Design the ring that guides water through a 106 mm propeller and adds to its thrust. Together they must give 147 N at standstill from a motor with about 560 W at the shaft.

Four 5 mm rods carry it, a quarter turn apart. Their end faces lie 57.9 mm from the centre line, and we count from the plane through those ends, positive downstream. The rods lean 29° downstream of radial, and each has an M3 hole in its end, tapped 7.5 mm deep. The blade tips sweep from 17 to 30 mm.

Stay within 145 mm diameter, from −15 to 70 mm. The duct must take 200 N sideways at mid-length. It works in salt water to 350 m, and every gram counts. At 400 a year there is no budget for a mould.

With no mould, the duct is turned from acetal tube. Acetal doesn't corrode, and weighs about half as much as the same shape in aluminium.

The bore is 107.5 mm where the blades run, which leaves 0.75 mm at the tips. Behind it the duct opens at 12.5° a side to 116.8 mm. Ideal power for 147 N is then 269 W, against about 420 W for an open 106 mm propeller.

The inlet is a 29° cone, so each rod's end face meets it squarely and the screw pulls straight along the rod. An 18 mm radius blends cone into throat and ends clear of the rod seats.

Each M3 screw head sits in a 7 mm counterbore with 4 mm of acetal under it, and its edge ends about flush with the outer surface. The outside is a single 155 mm arc, 130.6 mm at its widest, and thins toward the outlet lip.

The model, in build123d:

```python
"""Duct. Its axis is z, with +z downstream; z = 0 is the inlet, 7.5 mm upstream of the brief's plane through the rod ends."""

import math
from build123d import *

DUCT_D, DUCT_L = 130.6, 66
DUCT_CREST, DUCT_CROWN_R = 25, 155  # the outside is one arc, highest this far behind the inlet
THROAT_D = 107.5
THROAT_FROM, THROAT_TO = 15, 45  # where the inlet cone and the diffuser meet the throat
INLET_BLEND_R, OUTLET_BLEND_R = 18, 40
DIFFUSER_ANGLE = 12.5
LIP_R = 0.4
DUCT_SINK_D = 7
SCREW_CLEAR_D, DUCT_UNDER_HEAD = 3.4, 4
ROD_COUNT, ROD_RAKE = 4, 29
ROD_END_AT = 7.5
DUCT_SCREW_L = 10
RAKE = math.radians(ROD_RAKE)
ROD_END_R = THROAT_D / 2 + (THROAT_FROM - ROD_END_AT) * math.tan(RAKE)
INLET_D = THROAT_D + 2 * THROAT_FROM * math.tan(RAKE)
OUTLET_D = THROAT_D + 2 * (DUCT_L - THROAT_TO) * math.tan(math.radians(DIFFUSER_ANGLE))
UP = (Align.CENTER, Align.CENTER, Align.MIN)
DOWN = (Align.CENTER, Align.CENTER, Align.MAX)


def rod_places(along, origin=0):
    """A place on each rod's axis, this far outside the rod's end, with z pointing outward."""
    seat = Pos(ROD_END_R, 0, ROD_END_AT - origin) * Rot(0, 90 - ROD_RAKE, 0) * Pos(0, 0, along)
    return [Rot(0, 0, k * 360 / ROD_COUNT) * seat for k in range(ROD_COUNT)]


def crown_r(z):
    """The duct's outside radius at z."""
    return DUCT_D / 2 - DUCT_CROWN_R + math.sqrt(DUCT_CROWN_R**2 - (z - DUCT_CREST) ** 2)


with BuildPart() as duct:
    with BuildSketch(Plane.XZ) as foil:
        with BuildLine():
            crown = ThreePointArc(*[(crown_r(z), z) for z in (0, DUCT_CREST, DUCT_L)])
            Polyline(crown @ 1, (OUTLET_D / 2, DUCT_L), (THROAT_D / 2, THROAT_TO), (THROAT_D / 2, THROAT_FROM), (INLET_D / 2, 0), crown @ 0)
        make_face()
        corners = foil.vertices().group_by(Axis.Y)
        fillet(corners[1], INLET_BLEND_R)
        fillet(corners[2], OUTLET_BLEND_R)
        fillet(corners[0] + corners[3], LIP_R)
    revolve(axis=Axis.Z)
    with Locations(*rod_places(DUCT_UNDER_HEAD)):
        Cylinder(DUCT_SINK_D / 2, DUCT_SCREW_L, align=UP, mode=Mode.SUBTRACT)
        Cylinder(SCREW_CLEAR_D / 2, DUCT_SCREW_L, align=DOWN, mode=Mode.SUBTRACT)

result = duct.part
```
